Inside a robot's column, an opening leads down to the battery. We need a removable cover for it that also carries the payload, up to 25 kg.

Datum: the middle of the opening and the top of the steel floor round it. The opening is 210 mm in x and 192 mm in y. The floor has four M4 threads at (±113, ±70). The payload's feet take M6 screws from above at (±80, ±70).

A connector begins at x = 125 and screw heads at y = -109. Leads run 11 mm below the datum.

The robot crosses lift sills, so allow for twice the weight. A fitter takes the cover out with one hand, through a hatch, whenever the battery is changed. Indoor use, 50 a year.

The load sits close to the opening's edges, so a flat 2 mm steel plate is stiff enough without ribs. Each pair of feet puts 123 N only 25 mm inside the edge in x, or 26 mm in y. The weakest section runs along y = 70, through the grip hole, two nut holes and two screw holes, and is 242 - 80 - 2 x 8.7 - 2 x 4.5 = 136 mm wide: 123 x 26/(136 x 2²/6) = 35 MPa, or 71 MPa over sills, against 235 MPa yield.

The plate measures 242 x 208 mm. It rests on the floor by 16 mm at each end in x and 8 mm in y, and clears the connector by 4 mm. Four 4.5 mm holes match the floor's threads.

The payload's threads are M6 clinch nuts pressed in from below, in 8.7 mm holes; 2 mm of sheet is too thin to tap for M6. The nuts reach 4 mm below the datum, 7 mm above the leads. The payload's screws must reach no more than 10 mm below its feet, so that their tips stay 3 mm above the leads. A grip hole of 80 x 26 mm near one edge takes a hand's fingers. The plate is laser cut and powder coated.

The model, in OpenSCAD:

```openscad
// Load plate. Covers the battery's way and carries the payload

$fn = 96;

load_plate = [242, 208];
load_plate_t = 2;
load_screws = [for (x = [-113, 113], y = [-70, 70]) [x, y]];
load_nuts = [for (x = [-80, 80], y = [-70, 70]) [x, y]];  // four M6 on 160 x 140 hold the payload
clear_m4 = 4.5;  // clearance hole
clinch_d_m6 = 8.7;

// Round holes, to be cut from a sketch.
module holes(d, points) {
    for (p = points)
        translate(p) circle(d = d);
}

module rounded_rectangle(size, r) {
    offset(r = r)
        square([size[0] - 2 * r, size[1] - 2 * r], center = true);
}

linear_extrude(height = load_plate_t)
    difference() {
        rounded_rectangle(load_plate, 8);
        holes(clear_m4, load_screws);
        holes(clinch_d_m6, load_nuts);
        translate([0, 70]) rounded_rectangle([80, 26], 12);  // grip
    }
```
